- Drives a rubber track with an 80 mm pitch, at 1.0 m/s and 75 rpm.
- The track's steel cords lie 19.3 mm outside its inner face, which rests on the sprocket's rim.
- Between links there are pockets: 24 mm wide, 54 mm long at the inner face and narrowing to 32 mm outside. The carcass is 22 mm thick. Guide horns leave 26 mm between them.
- Hub: a 60 mm boss to centre on, a 110 mm flange behind, five M10 threads at 44 mm radius.
- Peak torque 260 N m. At worst one tooth takes it all.
- Sand and mud between tooth and link, all season. The sprocket is a wear part that fitters change.
- 160 a year.

One metre a second at 75 rpm is 0.8 m a turn: ten teeth. The cords then run at 800 / 2π = 127.3 mm radius, and taking off 19.3 mm gives a rim of 108 mm.

A flat disc, 20 mm thick, runs in the 24 mm pockets with 2 mm on each side. That makes it a laser-cut part, and a cheap one to replace. The teeth taper from 42 mm at the root to 18 mm at 128 mm radius, with 5 mm rounding, so they enter and leave the narrowing pockets freely.

Strength is no concern: 2.04 kN at the tip of a 20 mm tooth bends its root with 7 MPa. Sand is. So the steel is C45, and the teeth are induction hardened to 48 HRC, while the middle stays soft for boring and drilling.

The bore is 60.2 mm for the boss, and the screw holes are 11 mm. Five 30 mm holes outside the flange take out half a kilogram.

The model, in CadQuery:

```python
"""Sprocket."""

import math
import cadquery as cq

WHEEL_PLATE = 20
SLIP = 0.1
CLEAR = {3: 3.4, 4: 4.5, 6: 6.6, 8: 9, 10: 11, 12: 13.5, 20: 22}  # ISO 273 medium
TEETH = 10
WHEEL_R = 108
TOOTH_TIP_R, TOOTH_ROOT_W, TOOTH_TIP_W = 128, 42, 18
HUB_D = 60
WHEEL_BOLT_R = 44
WHEEL_BOLTS = 5
WHEEL_HOLE_R, WHEEL_HOLE_D, WHEEL_BOLT_ANGLE = 74, 30, 180 / WHEEL_BOLTS


def wheel_holes(bore):
    return (
        cq.Workplane("XY")
        .circle(bore / 2 + SLIP)
        .polarArray(WHEEL_BOLT_R, WHEEL_BOLT_ANGLE, 360, WHEEL_BOLTS)
        .circle(CLEAR[10] / 2)
        .polarArray(WHEEL_HOLE_R, 0, 360, WHEEL_BOLTS)
        .circle(WHEEL_HOLE_D / 2)
        .extrude(WHEEL_PLATE)
    )


root = math.sqrt(WHEEL_R**2 - TOOTH_ROOT_W**2 / 4) - 1
tooth = (
    cq.Workplane("XY")
    .polyline([
        (root, -TOOTH_ROOT_W / 2),
        (TOOTH_TIP_R, -TOOTH_TIP_W / 2),
        (TOOTH_TIP_R, TOOTH_TIP_W / 2),
        (root, TOOTH_ROOT_W / 2),
    ])
    .close()
    .extrude(WHEEL_PLATE)
)

wheel = cq.Workplane("XY").circle(WHEEL_R).extrude(WHEEL_PLATE)
for i in range(TEETH):
    wheel = wheel.union(tooth.rotate((0, 0, 0), (0, 0, 1), i * 360 / TEETH))

result = wheel.edges("|Z").fillet(5).cut(wheel_holes(HUB_D))
```
